- Sets the distance between the inner rings of two 6001 ball bearings on a small swivelling spindle.
- Spindle diameter 12 mm. The facing sides of the rings are 25 mm apart.
- The inner rings are about 17 mm across at the shoulder. Shields and outer rings beyond that must not be touched.
- A fixed sleeve of 24 mm bore, also 25 mm long, surrounds it and spaces the outer rings.
- Clamped between the rings by nuts on the spindle, about 2 kN; the tool adds up to 230 N of thrust.
- Turns at up to 600 rpm. Cutting oil is near.
- Annual need: 60.

The two rings must be clamped solid and square, so the end faces matter more than anything else. The sleeve is turned from bar, with both ends faced parallel and its 25 mm length matched to the fixed sleeve's. If it were shorter, the nuts would preload the balls.

The outside is 16 mm, just under the 17 mm shoulder, so it presses only on the inner rings and stays 4 mm clear of the fixed sleeve. The bore is 12.2 mm. It slides on freely and leaves the centring to the bearings.

That leaves a 1.9 mm wall of 84 mm². With 2.2 kN on it the stress is 26 MPa, and it hardly shortens. Stainless 303 turns cleanly and needs no coating, which would spoil the length.

CAD program (FreeCAD, mm):

```python
"""Inner spacer."""

import FreeCAD as App
import Part
from FreeCAD import Vector

BEARING_SPAN = 25

INNER_SPACER = (16, 12.2)


def spacer(outer, inner):
    body = Part.makeCylinder(outer / 2, BEARING_SPAN)
    bore = Part.makeCylinder(inner / 2, BEARING_SPAN)
    return body.cut(bore)


result = spacer(*INNER_SPACER)
Part.show(result)
```
